This piece carries the removable outer half of a quadcopter's arm. Positions are X along the arm from its root, in mm.

- It enters a socket whose cone is 31 across at its mouth, X = 204, and loses 1 of radius every 7 inward. A 3.1 slot in the socket's top, open at the mouth, reaches in to X = 196.5; the joint must not turn.
- A screwed hand sleeve pulls it inward. The sleeve has an M38 x 1.5 thread up to X = 204, is 38.4 inside up to 208, then 33.3 as far as 219, and goes on from the outer end.
- The outer arm tube, 30 outside, starts at X = 212 and has a vertical 4.2 hole at 260.
- A cable connector with rubber ribs for a 22 bore sits from X = 191 to 217 and must stay in this half.
- Rotor thrust is 116 N up at X = 424.
- 400 a year, used in rain.

The sleeve needs a shoulder to pull on, and it must pass the body first. That gives a body of 33 mm, just inside the sleeve's 33.3 mm lip, and a flange of 36 mm between X = 205 and 208, just small enough for the sleeve's thread to pass over it. The flange stops 1 mm short of the socket's face, so the cone always seats first.

I turn it from 6061-T6 bar. The cone has the socket's taper and ends at X = 191. A 3 mm dowel, pressed into its top at X = 199, runs in the slot and keeps the motor upright.

The tube is bonded in a 60 mm long seat, 30.1 mm across, with an M4 bolt through its hole. The wall there is 1.45 mm. At the tube's end it carries 116 N x 212 mm = 25 N m, about 23 MPa without the tube's help. The bore stays at 22 mm, where the connector's ribs grip.

The part in CadQuery (millimetres):

```python
"""Coupler plug."""

import cadquery as cq

BOLT_HOLE = 4.2  # close clearance for an M4 bolt in shear
LEAD_IN = 0.5
BOND = 0.1  # play of a bonded metal seat
TUBE_D = 30
OUTER_TUBE = (212, 391)
SOCKET_TO = 204
PLUG_FROM, PLUG_TO, PLUG_D = 191, 272, 33
COUPLER_BORE = 22
SEAT_D, SEAT_TAPER = 31, 1 / 7  # the cone's mouth, and its loss of radius a millimetre
FLANGE_FROM, FLANGE_TO, FLANGE_D = 205, 208, 36
KEY_X = 199
KEY_SEAT = 2.97
ARM_BOLTS = (166, 260, 376)


def seat_r(x):
    return SEAT_D / 2 - (SOCKET_TO - x) * SEAT_TAPER


TUBE_SEAT = (TUBE_D + BOND) / 2
PLUG_NOSE = [(PLUG_FROM, seat_r(PLUG_FROM) - LEAD_IN), (PLUG_FROM + LEAD_IN, seat_r(PLUG_FROM + LEAD_IN)), (FLANGE_FROM, seat_r(FLANGE_FROM)), (FLANGE_FROM, FLANGE_D / 2)]
PLUG_OUTSIDE = [(PLUG_TO, PLUG_D / 2 - LEAD_IN), (PLUG_TO - LEAD_IN, PLUG_D / 2), (FLANGE_TO, PLUG_D / 2), (FLANGE_TO, FLANGE_D / 2)]
PLUG_SEAT = [(PLUG_TO, TUBE_SEAT + LEAD_IN), (PLUG_TO - LEAD_IN, TUBE_SEAT), (OUTER_TUBE[0], TUBE_SEAT), (OUTER_TUBE[0], COUPLER_BORE / 2), (PLUG_FROM, COUPLER_BORE / 2)]


def make_coupler_plug():
    return (
        cq.Workplane("XY")
        .polyline(PLUG_NOSE + PLUG_OUTSIDE[::-1] + PLUG_SEAT)
        .close()
        .revolve(360, (0, 0, 0), (1, 0, 0))
        .moveTo(ARM_BOLTS[1], 0)
        .circle(BOLT_HOLE / 2)
        .extrude(FLANGE_D / 2, both=True, combine="cut")
        .moveTo(KEY_X, 0)
        .circle(KEY_SEAT / 2)
        .extrude(FLANGE_D / 2, combine="cut")
    )


result = make_coupler_plug()
```
